- Body of a small tracked chassis: running gear on both sides, frame, battery and boards on top. 5 a year, dry rooms.
- Datum: x forward from the middle, y from the centre plane, z from the floor.
- Six bars, 164 long, end on the inner faces of its sides: M3 at x = -103, -58, -13, 32, 77, z 36; M4 at z 61, sliding from x 149 to 155.
- A 3 mm stop pin swings at radius 20 about each M3 bar, from 83° to 121° above forward.
- Spring anchors, M3: z 72, x = -60.5, -18, 27, 72, 119.5. Roller, M4: x -2, z 77.
- Motors: 6 mm shaft at x -148, z 61; 12 mm boss; three M3 on a 31 circle, centred 7 ahead. They must come out singly.
- Cross plates, M3: x = -109.5 and 130.5, z 66 and 83.
- Frame, M4: x = -80 and 16, y ±70, on z 96. Board bracket, M3: x 15 and 45, y -47.
- Cable ties, 2.5 wide, hold a terminal strip and two leads under the top: x 22, y ±8; x 20, y -25 and -19; x -10, y 11 and 17.
- Switch and fuse holder, on the front cross plate at y 10 and -18, z 80, lie under the top's nose.
- Wheel load up to 75 N, 25.5 outside the sides.
- Floor clearance at least 25.

The sides need many holes in exact relation to each other, and the top must be flat for the frame. One laser-cut sheet, bent twice into a channel, gives both without tooling. It is 2 mm 5052, which bends to a 2 mm inside radius.

The walls stand 164 mm apart inside, so the bars seat on them and take the moment of the overhung wheels. The walls' lower edge is mostly at 43 mm; rounded lugs reach down to the five pivots, which leaves 31 mm to the floor.

A curved slot above each pivot is the stop for the swinging pin, so no separate stops are needed. At the rear, a 7 mm slot runs from each motor's boss hole to the edge. The motor moves inward until its boss is free, then slides out backwards with its shaft in the slot.

At the front, a 4.3 mm slot gives the idler axle its 6 mm of travel. Two windows in the top pass cables, and two more openings save weight.

The part in build123d (millimetres):

```python
"""Hull."""

import math
from types import SimpleNamespace as Sizes
from build123d import *

CLEAR = {2: 2.2, 2.5: 2.7, 3: 3.4, 4: 4.5, 5: 5.5}  # clearance holes
SHEET = 2
HULL_TOP, HULL_LOW, HULL_HALF = 96, 43, 84
HULL_REAR, HULL_FRONT, HULL_NOSE = -141, 149, 168
HULL_WINDOWS = [(-100, -6, 28, 46), (76, -4, 54, 44)]  # x, y, length, width
HULL_CUT_OUTS = [(-50, 3.5, 48, 92), (15, 41, 62, 34)]  # they lighten it under the battery and the power board
AXLE_Z = 61
SPROCKET_X = -148
IDLER_SLOT = Sizes(x=152, travel=6)  # the idler slides here to tension the track
CROSS_X = (-120, 141)
CROSS_LOW = 58
CROSS_SCREW = 10.5
CROSS_SCREW_Z = (8, 25)
ROLLER_AT = (-2, 77)
PIVOT_X, PIVOT_Z = [-103 + 45 * k for k in range(5)], 36
CRANK, CRANK_ANGLE, SWING = 20, 83, 38
SPRING_ANCHORS = {"Spring": (40, 36), "End spring": (42.5, 36)}
STATIONS = {x: "End spring" if x in (PIVOT_X[0], PIVOT_X[-1]) else "Spring" for x in PIVOT_X}
POST_PIN = 3
GEAR_MOTOR = Sizes(d=37, gears=26.5, can=34.5, can_long=31, encoder=15.5, off=7, shaft=6, flat=5.5, out=21, boss=12, ring=31)
TUBE = 20
FRAME_WIDE = 160
FRAME_BOLTS = (-80, 16)
RAIL_Y = (FRAME_WIDE - TUBE) / 2
EASEL_AT = (15, -34)
EASEL_SCREWS = [(0, -13), (30, -13)]
TERMINALS = (16.5, 15, 13)
TERMINALS_AT = (22, 0)
TIE = (2.5, 1)
LEAD = 3
HULL_TIES = {"terminals": (*TERMINALS_AT, TERMINALS[1], TERMINALS[2]), "charge": (20, -22, 5, LEAD), "accessory": (-10, 14, 5, LEAD)}  # x, y, width and depth of what is tied


def polar(r, angle):
    return r * math.cos(math.radians(angle)), r * math.sin(math.radians(angle))


def ring_of(d, count, start=0):
    return [polar(d / 2, start + 360 * k / count) for k in range(count)]


def lever(a, ra, b, rb):
    """Two eyes and the web between them."""
    a, b = Vector(a), Vector(b)
    lean = math.degrees(math.acos((ra - rb) / (b - a).length))
    left, right = ((b - a).normalized().rotate(Axis.Z, turn) for turn in (lean, -lean))
    with BuildSketch() as flat:
        with BuildLine():
            ThreePointArc(a + left * ra, a - (b - a).normalized() * ra, a + right * ra)
            Line(a + right * ra, b + right * rb)
            ThreePointArc(b + right * rb, b + (b - a).normalized() * rb, b + left * rb)
            Line(b + left * rb, a + left * ra)
        make_face()
    return flat.sketch


def bent_strip(points, thick, plane):
    """The section of a bent sheet along its middle; the inside radius is one thickness."""
    with BuildSketch(plane) as strip:
        with BuildLine():
            FilletPolyline(*points, radius=1.5 * thick)
        trace(line_width=thick)
    return strip.sketch


MOTOR_SCREWS = [(x, y + GEAR_MOTOR.off) for x, y in ring_of(GEAR_MOTOR.ring, 3, 90)]
CROSS_HOLES = [(x + way * CROSS_SCREW, CROSS_LOW + z) for x, way in zip(CROSS_X, (1, -1)) for z in CROSS_SCREW_Z]
TIE_HOLES = [(x, y + side * (wide + TIE[1]) / 2) for x, y, wide, deep in HULL_TIES.values() for side in (-1, 1)]


def hull_side():
    bend = HULL_TOP - 2 * SHEET
    with BuildSketch() as side:
        Polygon((HULL_REAR, bend), (HULL_REAR, HULL_LOW), (IDLER_SLOT.x, HULL_LOW), (IDLER_SLOT.x, 2 * AXLE_Z - HULL_LOW), (HULL_FRONT, bend - 6), (HULL_FRONT, bend), align=None)
        with Locations((SPROCKET_X + GEAR_MOTOR.off, AXLE_Z)):
            Circle(19.5)
        with Locations((IDLER_SLOT.x, AXLE_Z)):
            Circle(AXLE_Z - HULL_LOW)
        for x in PIVOT_X:
            add(lever((x, PIVOT_Z), 5, (x, HULL_LOW + 3), 6))
        with Locations((11, HULL_LOW - 1)):  # spare lug
            RectangleRounded(17, 11, 3.5)
        with Locations(*[(x, PIVOT_Z) for x in PIVOT_X], *CROSS_HOLES, (6.5, 40.5), (15.5, 40.5), *[(SPROCKET_X + x, AXLE_Z + z) for z, x in MOTOR_SCREWS]):
            Circle(CLEAR[3] / 2, mode=Mode.SUBTRACT)
        with Locations((SPROCKET_X, AXLE_Z)):
            Circle(GEAR_MOTOR.boss / 2 + 0.15, mode=Mode.SUBTRACT)
            Rectangle(20, GEAR_MOTOR.shaft + 1, align=(Align.MAX, Align.CENTER), mode=Mode.SUBTRACT)  # each motor slides out to the rear
        with Locations(ROLLER_AT):
            Circle(CLEAR[4] / 2, mode=Mode.SUBTRACT)
        with Locations((IDLER_SLOT.x, AXLE_Z)):
            SlotCenterToCenter(IDLER_SLOT.travel, CLEAR[4] - 0.2, mode=Mode.SUBTRACT)
        for x, spring in STATIONS.items():  # the ends of each curved slot stop the swing arm
            end = math.degrees(0.3 / CRANK)
            SlotArc(Edge.make_circle(CRANK, Plane((x, PIVOT_Z, 0)), CRANK_ANGLE + end, CRANK_ANGLE + SWING - end), POST_PIN + 0.66, mode=Mode.SUBTRACT)
            with Locations(Vector(x, PIVOT_Z) + SPRING_ANCHORS[spring]):
                Circle(CLEAR[3] / 2, mode=Mode.SUBTRACT)
    return side.sketch


flat, middle, low = HULL_HALF - 2 * SHEET, HULL_HALF - SHEET / 2, HULL_TOP - 2 * SHEET - 1
with BuildPart() as hull:
    extrude(bent_strip([(-middle, low), (-middle, HULL_TOP - SHEET / 2), (middle, HULL_TOP - SHEET / 2), (middle, low)], SHEET, Plane.YZ.offset(HULL_REAR)),
            HULL_FRONT - HULL_REAR, (1, 0, 0))
    with BuildSketch(Plane.XY.offset(HULL_TOP)):
        Polygon((HULL_FRONT, 20 - flat), (HULL_NOSE, 36 - flat), (HULL_NOSE, flat - 36), (HULL_FRONT, flat - 20), align=None)
    extrude(amount=-SHEET)
    with BuildSketch(Plane.XZ.offset(HULL_HALF - SHEET), Plane.XZ.offset(-HULL_HALF)):
        add(hull_side())
    extrude(amount=SHEET)
    with BuildSketch(Plane.XY.offset(HULL_TOP)):
        for x, y, length, width in HULL_WINDOWS + HULL_CUT_OUTS:
            with Locations((x, y)):
                RectangleRounded(length, width, 2)
        with Locations(*[(x, side * RAIL_Y) for x in FRAME_BOLTS for side in (-1, 1)]):
            Circle(CLEAR[4] / 2)
        with Locations(*[(EASEL_AT[0] + x, EASEL_AT[1] + y) for x, y in EASEL_SCREWS], *TIE_HOLES):
            Circle(CLEAR[3] / 2)
    extrude(amount=-SHEET, mode=Mode.SUBTRACT)

result = hull.part
```
